An electric vehicle has a cabinet along each side, and beside each cabinet end a bracket with a lifting ring. One upright plate closes the cabinet's end and carries the inner edge of that bracket. Sizes: y outward from the vehicle's middle, z up from the ground.

- Well wall: outer face at y 353, from z 40 to 264.
- Floor plate: top at z 40, out to y 584. Top strip: underside at z 264.
- Bracket's front plate: inner face at y 570, from z 135 to 264.
- The cabinet cover's foam tape presses on the plate between y 443 and 453, over the full height from z 40 to 264, and must seal.
- A cable bundle 31 mm across passes at y 400, z 235.
- Lifting puts 0.8 kN upward on this plate's share of the bracket, at y 660.
- Indoors, dusty; 120 a year.

The plate has two jobs with different outlines: a sealing face down to the floor, and a web out to the bracket's front plate. One flat piece of S355 does both, laser-cut and welded to its neighbours.

Above z 135 it reaches y 570 and meets the front plate. Below that it stops at y 485, which still gives the foam tape 32 mm of flat steel beyond its outer edge. The remaining corner would carry nothing.

Lifting hardly loads it. Where the web is lowest, 129 mm at the step, 0.8 kN acts 175 mm away: 140 N m on a modulus of 16.6 cm³, or 8 MPa. I choose 6 mm for the welds, so that they pull the sealing face out of flat less than they would a thin sheet.

The cable hole is 40 mm. A rubber grommet with a 3 mm lip leaves 34 mm for the 31 mm bundle.

The part in CadQuery (millimetres):

```python
"""Diaphragm, drawn lying flat: x is the vehicle's y, outward from its middle, and y is the vehicle's z, up from the ground."""

import cadquery as cq

TOP_Z = 270
FLOOR_Z = 40
WELL_Y, WALL_T = 345, 8
WALL_Y = WELL_Y + WALL_T
BEAM_Y, STRIP_T = 455, 6
UNDER_Z = TOP_Z - STRIP_T
SIDE_Y = 590
OUTRIGGER_Z = 135
OUTRIGGER_T = 6
FACE_T = 20
CABLE_HOLE_D, CABLE_Y, CABLE_Z = 40, 400, 235

tab_y, face_y = BEAM_Y + 30, SIDE_Y - FACE_T
plate = (
    cq.Workplane("XY")
    .polyline([(WALL_Y, FLOOR_Z), (tab_y, FLOOR_Z), (tab_y, OUTRIGGER_Z), (face_y, OUTRIGGER_Z), (face_y, UNDER_Z), (WALL_Y, UNDER_Z)])
    .close()
    .moveTo(CABLE_Y, CABLE_Z)
    .circle(CABLE_HOLE_D / 2)
    .extrude(OUTRIGGER_T)
)

result = plate
```
